An air piston of 40 mm bore can snap home hard when its cam goes over centre. A soft stop between piston and end flange has to catch it.

- Piston side: a hub 20 mm in diameter and 3 mm long, with a groove 19.2 mm in diameter and 1.3 mm wide at mid-length. The stop must stay on the hub when the piston moves away.
- Flange side: a flat face with a central opening of 23.5 mm. A 1 mm air hole opens 18 mm from the axis and must stay free.
- At rest the two faces are 3 mm apart, under up to 1,005 N.
- Impact: about 1.5 J, estimated. The stop may give 1 mm.
- Fitted by hand. 600 a year, with no mould.

Polyurethane of 95 Shore A takes repeated blows and is stiff enough to set the piston's end position. With no mould, the ring is turned from rod.

It is 3 mm thick, the resting gap. The 32 mm outside ends 1.5 mm short of the air hole's edge. Inside its chamfer, the face bears on the flange from 23.5 to 31.4 mm, about 340 mm², so the full thrust presses with only 3 MPa. How far it gives under the 1.5 J blow is to be tested.

The bore is 20.1 mm and slips over the hub. A bead in its middle, 19.3 mm in bore and 1.2 mm wide, snaps into the groove and needs no glue. Because the bead is central, the ring fits either way up.

The part in build123d (millimetres):

```python
"""Closing buffer. Lies round the piston's hub, either way up; the bead in its bore snaps into the hub's groove."""

from build123d import *

SMALL_LEAD = 0.3
PISTON_HUB_D = 20
PISTON_HUB_L = 3
CLOSING_BUFFER_D, HUB_PLAY = 32, 0.1  # 95 Shore A; it catches the piston when the cam snaps over centre
HUB_GROOVE_D, HUB_GROOVE_W = 19.2, 1.3  # for the closing buffer's bead
HUB_BEAD_W = HUB_GROOVE_W - HUB_PLAY


def sleeve(outside, inside, length, edge):
    with BuildPart() as part:
        with BuildSketch():
            Circle(outside / 2)
            Circle(inside / 2, mode=Mode.SUBTRACT)
        extrude(amount=length)
        chamfer(part.edges().filter_by(GeomType.CIRCLE), edge)
    return part.part


with BuildPart() as part:
    add(sleeve(CLOSING_BUFFER_D, PISTON_HUB_D + HUB_PLAY, PISTON_HUB_L, SMALL_LEAD))
    with BuildSketch(Plane.XY.offset(PISTON_HUB_L / 2)):
        Circle((PISTON_HUB_D + HUB_PLAY) / 2)
        Circle((HUB_GROOVE_D + HUB_PLAY) / 2, mode=Mode.SUBTRACT)
    extrude(amount=HUB_BEAD_W / 2, both=True)

result = part.part
```
